At the front of a tool holder, each spindle's bearings need closing and clamping. Distances are from the housing's front face, forward positive; mm.

- Housing bore 42 H6; the bearings' outer rings start at -5. They must be held without play, though sets vary in width by a few tenths.
- Tapped M4 holes on a 41 square round the spindle.
- A second spindle, with the same fitting, lies 54 to one side. The housing's base is 26 below the axis.
- Lip seal 30 x 40 x 7, to be carried here.
- A guard ring turns with the spindle: its rear face is at 7.5, with a recess 45 in diameter and 3 deep that should form a labyrinth with this part.
- Coolant and chips in front, grease behind; the outer joint must be tight.
- 480 a year.

The next spindle limits the width: at 53.5 two caps stand side by side with 0.5 between them. Height is 52, flush with the housing's base.

The spigot, 41.97 in diameter, presses on the outer rings. It is turned over-long, then ground to the gauged depth of each bearing set so that 0.02 stays open under the flange; the screws close it, and the rings are clamped without shims. An O-ring groove in the spigot seals the bore.

In front, a nose 44 in diameter and 2.9 high enters the guard ring's recess with 0.5 of radial clearance. The seal sits inside it in a 40 mm bore, behind the labyrinth.

The plate is 6.8 thick. M4 heads sink 4.2, just below the surface, which leaves 2.6 under them.

Seal bore, spigot and nose share an axis, so the cap is turned from 42CrMo4, and its flat sides and screw holes are milled afterwards.

The model, in build123d:

```python
"""Bearing cap."""

from build123d import *

FRONT_Y = -45
CLEAR = {4: (4.5, 7.5), 5: (5.5, 9.5)}  # thread: clearance hole, counterbore
NOSE_SEAL = (30, 40, 7)
SET_FRONT = -40  # three bearings at each nose: two in tandem take the feed, the third stands back to back with them
CAP_W, CAP_H, CAP_D, CAP_T, CAP_SQUARE, CAP_SINK = 53.5, 52, 68, 6.8, 41, 4.2
CAP_GAP = 0.02  # the spigot is ground to the gauged depth of the bearings; the screws close this gap, and the cap seats
CAP_NOSE_D, CAP_NOSE_L, CAP_BORE, CAP_SPIGOT, CAP_GROOVE = 44, 2.9, 36, 41.97, (39.6, 2)
CAP_SCREWS = [(i * CAP_SQUARE / 2, j * CAP_SQUARE / 2) for i in (-1, 1) for j in (-1, 1)]
CAP_TOP, CAP_END = CAP_T + CAP_NOSE_L, FRONT_Y - CAP_GAP - SET_FRONT
CAP_FRONT = [(CAP_NOSE_D, CAP_TOP, 0.3), (CAP_NOSE_D, CAP_T), (CAP_D, CAP_T, 0.3)]
CAP_BACK = [(CAP_SPIGOT, CAP_END, 0.3), (CAP_SPIGOT, 0), (CAP_D, 0)]
CAP_INSIDE = [(NOSE_SEAL[1], CAP_TOP, 0.5), (NOSE_SEAL[1], CAP_TOP - NOSE_SEAL[2] - 0.3), (CAP_BORE, CAP_TOP - NOSE_SEAL[2] - 0.3), (CAP_BORE, CAP_END)]
CAP_RING_GROOVE = (CAP_GROOVE[0], -1.2 - CAP_GROOVE[1], -1.2)
DOWN = (Align.CENTER, Align.CENTER, Align.MAX)


def chamfered(corners):
    """The points (radius, z) of a turned section, with its chamfers worked in."""
    points = [Vector(c[0] / 2, c[1]) for c in corners]
    result = []
    for k, (corner, p) in enumerate(zip(corners, points)):
        ends = (points[k - 1], points[(k + 1) % len(points)])
        result += [p + (q - p).normalized() * corner[2] for q in ends] if len(corner) > 2 else [p]
    return [(p.X, p.Y) for p in result]


def turned(*corners, mode=Mode.ADD):
    """Revolves a section about z."""
    with BuildSketch(Plane.XZ) as section:
        Polygon(*chamfered(corners), align=None)
    revolve(section.sketch, Axis.Z, mode=mode)


def grooves(*sizes):
    for d, low, high in sizes:
        turned((d, low), (d + 8, low), (d + 8, high), (d, high), mode=Mode.SUBTRACT)


def bore(d, depth):
    Cylinder(d / 2, depth, align=DOWN, mode=Mode.SUBTRACT)


with BuildPart() as cap:
    turned(*CAP_FRONT, *CAP_BACK[::-1], *CAP_INSIDE[::-1])
    grooves(CAP_RING_GROOVE)
    Box(CAP_W, CAP_H, 4 * CAP_T, mode=Mode.INTERSECT)
    with Locations(*[(x, y, CAP_T) for x, y in CAP_SCREWS]):
        bore(CLEAR[4][0], CAP_T)
        bore(CLEAR[4][1], CAP_SINK)

result = cap.part
```
